- Shows the last digit of a pipette's mechanical counter, clicks at each of ten steps a turn, and carries to the next ring.
- Datum: the handle's guides just above the ring; depths run down from them.
- Driven by a 6.0 mm spindle with a flat 2.2 mm from its axis, which slides 15.5 mm through the ring.
- Two loose digit rings, 9.9 mm in the bore, fill 7.1 to 19.0 mm and need a shaft to turn on.
- A fixed bearing widens from 9.56 mm at its floor, 28.5 mm down, to 9.74 mm at 19.1 mm.
- A ball plunger at 25.8 mm presses inward with 4 to 9 N. Its 2.5 mm ball reaches to 4.15 mm from the axis and gives 0.7 mm.
- An eight-tooth pinion, module 0.75, 7.4 mm across, has its axis 10.4 mm away. Its teeth end at 6.0 mm, but every second one reaches up to 3.9 mm. It must move a quarter turn per revolution and otherwise stay locked.
- The ball plunger and the pinion are on the same side of the axis. The digit is read through a window a quarter turn round from them, which shows 4.8 mm of the rim's way round.
- Room: 8.2 mm radius. 20,000 a year.

One acetal moulding does the driving, clicking and carrying, so digit and click cannot get out of step.

The drum is 16 mm across, and ten shallow grooves part the places for the digits. At a click one groove points to the pinion, so the window, a quarter turn round, stands midway between two others and shows one digit. With the grooves half a step round, one would stand in the middle of the window, with half a digit on each side. The designer of the two digit rings is asked to set their grooves likewise, 18° to each side of the window's middle. A flat in the drum's bore follows the spindle's with 0.06 mm of play, so the spindle slides through but turns it.

A hub 21.4 mm long runs down from the drum, 9.8 mm across at the top and 9.4 mm at the end. The other two rings turn on it, and its end runs in the bearing. There it has ten V-notches that almost meet, so the ball has hardly any land to rest on between two steps.

Two teeth, 1.5 mm high, stand at the drum's foot and push the pinion once a turn. The rest of the rim there is cut back to 13 mm, clear of the pinion's tips at 6.7 mm radius. Above it the full rim blocks the four long teeth, and one notch lets a long tooth through during the carry.

A groove 3.2 mm deep in the top cores the thick rim.

The model, in CadQuery:

```python
"""Units ring. z runs up from the drum's foot, 7.0 mm below the guides; at a click, +x points to the pinion and the ball."""

import math
import cadquery as cq

DRAFT = 0.6
SHANK_D = 6
FLAT = 2.2
DRUM_R = 8
DIGITS = 10
UNITS_X = 154.1
UNITS_TOP_X = 161
MODULE = 0.75
RING_TEETH = 20
BACKLASH = 0.2
GEAR_H = 1.5
HUB_R = 4.7
NOTCH_H = 3.6
HUB_X = 132.7
CLICK_ROOT, CLICK_FLANK = 4.05, 18


def turned(points, angle=360):
    """Revolves (radius, z) about z."""
    return cq.Workplane("XZ").polyline(points).close().revolve(angle, (0, 0, 0), (0, 1, 0))


def tooth_gap(teeth, tip_r):
    """One gap of an involute wheel, centred on +x."""
    pitch_r = MODULE * teeth / 2
    base_r, root_r = pitch_r * math.cos(math.radians(20)), pitch_r - 1.15 * MODULE

    def flank(r, side=1):
        roll = math.acos(min(base_r / r, 1))
        a = (math.pi + BACKLASH / MODULE) / (2 * teeth) - 0.0149 + math.tan(roll) - roll
        return r * math.cos(a), side * r * math.sin(a)

    middle_r, end_r = (base_r + tip_r) / 2, tip_r + 0.03
    return (
        cq.Workplane("XY")
        .moveTo(*flank(root_r, -1))
        .lineTo(*flank(root_r))
        .lineTo(*flank(base_r))
        .threePointArc(flank(middle_r), flank(end_r))
        .lineTo(tip_r + 0.5, 0)
        .lineTo(*flank(end_r, -1))
        .threePointArc(flank(middle_r, -1), flank(base_r, -1))
        .close()
    )


def drum(height):
    """A digit drum with its ten ticks; at its foot, the two carry teeth and the notch between them."""
    step = 360 / DIGITS
    axis = (0, 0, 0), (0, 0, 1)
    notch = tooth_gap(RING_TEETH, DRUM_R).extrude(NOTCH_H)
    gap = tooth_gap(RING_TEETH, DRUM_R).extrude(GEAR_H)
    relief = turned([(6.5, 0), (9, 0), (9, GEAR_H), (6.5, GEAR_H)], 360 - step)
    ticks = (
        cq.Workplane("XY")
        .polarArray(DRUM_R, 0, 360, DIGITS)  # at a click, the window is midway between two ticks
        .polygon(4, 0.4 * math.sqrt(2))
        .extrude(height)
    )
    return (
        cq.Workplane("XY")
        .circle(DRUM_R)
        .extrude(height)
        .cut(ticks)
        .cut(notch.rotate(*axis, step / 2))
        .cut(gap)
        .cut(gap.rotate(*axis, step))
        .cut(relief.rotate(*axis, step))
    )


top, foot, bore = UNITS_TOP_X - UNITS_X, HUB_X - UNITS_X, SHANK_D / 2 + 0.08

# The hub carries the other rings and has the ten clicks; its flat slides on the spindle's
ring = (
    drum(top)
    .union(turned([(0, foot), (HUB_R, foot), (HUB_R + 0.2, 0), (0, 0)]))
    .cut(turned([(0, foot), (bore + 0.27, foot), (bore + 0.08, 0), (bore, 0), (bore, top), (0, top)]))
    .cut(turned([(4.6, top), (4.7, top - 3.2), (5.9, top - 3.2), (6.6, top)]))
    .union(
        cq.Workplane("XY")
        .center(FLAT + 0.06 + 0.75, 0)
        .rect(1.5, 4.8)
        .extrude(top)
    )
)

rise = 1.45 * math.tan(math.radians(CLICK_FLANK))  # the notches almost meet
click = (
    cq.Workplane("XY", origin=(CLICK_ROOT, 0, foot))
    .polyline([(0, 0), (rise, -1.45), (1.5, -1.75), (1.5, 1.75), (rise, 1.45)])
    .close()
    .extrude(4.5, taper=DRAFT)
)
for i in range(DIGITS):
    ring = ring.cut(click.rotate((0, 0, 0), (0, 0, 1), i * 360 / DIGITS))

result = ring
```
